Between a pipette's thumb button and its 3 mm steel plunger rod goes a piece that slides in the cap's 8.3 mm chimney and passes on 35 N of thrust and 20 N·mm of twist. With the chimney's top as datum and the plunger up at 50 µL, the rod ends at +16.3 mm with its last 9 mm knurled, a 4.1 mm return spring round the rod pushes up at +7.3 mm, and the button seats at +18.3 mm with a 15.04 mm socket, a 15.68 mm groove reaching from its seat to 0.97 mm below it, and a cross blade 1.4 mm thick and 1 mm deep. The plunger rises 2 mm more at the highest setting and sinks up to 13.7 mm, towards a nut whose top is at −16.6 mm; the outside is wiped with 70% ethanol, and 5,000 are needed a year.

Travel sets both ends of the shank. Its lower end is 2.4 mm inside the chimney, so it is still 0.4 mm in at the highest setting and stops 0.5 mm above the nut at the lowest. The hub flares out 13.8 mm above the chimney, 0.1 mm more than the plunger can sink.

I mould it in PP, which stands ethanol and flexes enough for a snap and a press fit. The 8 mm shank has at least 0.15 mm a side in the chimney. A 2.9 mm blind bore grips the 9 mm of knurl, which carries the twist, and the rod's end bears on the bottom of the bore: 35 N on a 2.6 mm circle is 6.6 MPa. Below it the bore opens to 5 mm and more, which houses the spring and leaves a shoulder for it to push on.

The hub is hollowed from above to avoid a thick lump. Its 15.64 mm bead snaps into the button's groove, and a slot 1.55 mm wide and 1.1 mm deep takes the blade.

CAD program (CadQuery, mm):

```python
"""Stem, upright. Z = 0 is its lower end, 2.4 mm below the chimney's top with the plunger up at 50 µL.

ROD_TOP and the constants that end in _Z are heights from the pipette's tip end, where the chimney's top is at 212.7.
"""

import math
import cadquery as cq

PISTON_D = 2.5  # ground stainless steel
MM_PER_UL = 4 / (math.pi * PISTON_D**2)
STROKE = 50 * MM_PER_UL
BLOW_OUT = 3
CALIBRATE = 0.5
TRAVEL = STROKE + BLOW_OUT
CHIMNEY_Z = 212.7
STEM_D = 8
STEM_Z = 210.3
HUB_D = 15
BUTTON_D = 18.6
BUTTON_Z = 229.5
BUTTON_SEAT, BEAD, BLADE = 1.5, 0.32, 1.4
ROD_D = 3
ROD_TOP = 229
KNURL_L = 9


def revolved(*outline):
    """A body of revolution about Z from (radius, z) corners."""
    return cq.Workplane("XZ").polyline(outline).close().revolve(360, (0, 0, 0), (0, 1, 0))


r, seat, top = STEM_D / 2, ROD_TOP - KNURL_L - STEM_Z, BUTTON_Z + BUTTON_SEAT - STEM_Z
rod, hub, flare = ROD_D / 2 - 0.05, HUB_D / 2, CHIMNEY_Z + TRAVEL + CALIBRATE + 0.1 - STEM_Z
part = revolved(
    (2.7, 0), (r - 0.15, 0), (r, flare), (hub - 1, flare + 2.2), (hub, flare + 2.6),
    (hub, top - 1.1), (hub + BEAD, top - 0.95), (hub + BEAD, top - 0.7), (hub, top), (hub - 1.2, top),
    (hub - 1.3, flare + 3.5), (3.1, flare + 1.7), (3, top), (0, top),
    (0, seat + KNURL_L), (rod, seat + KNURL_L), (rod, seat), (2.5, seat),
)
# slot for the button's blade
slot = cq.Workplane("XY", origin=(0, 0, top)).box(BUTTON_D, BLADE + 0.15, 2.2)

result = part.cut(slot)
```
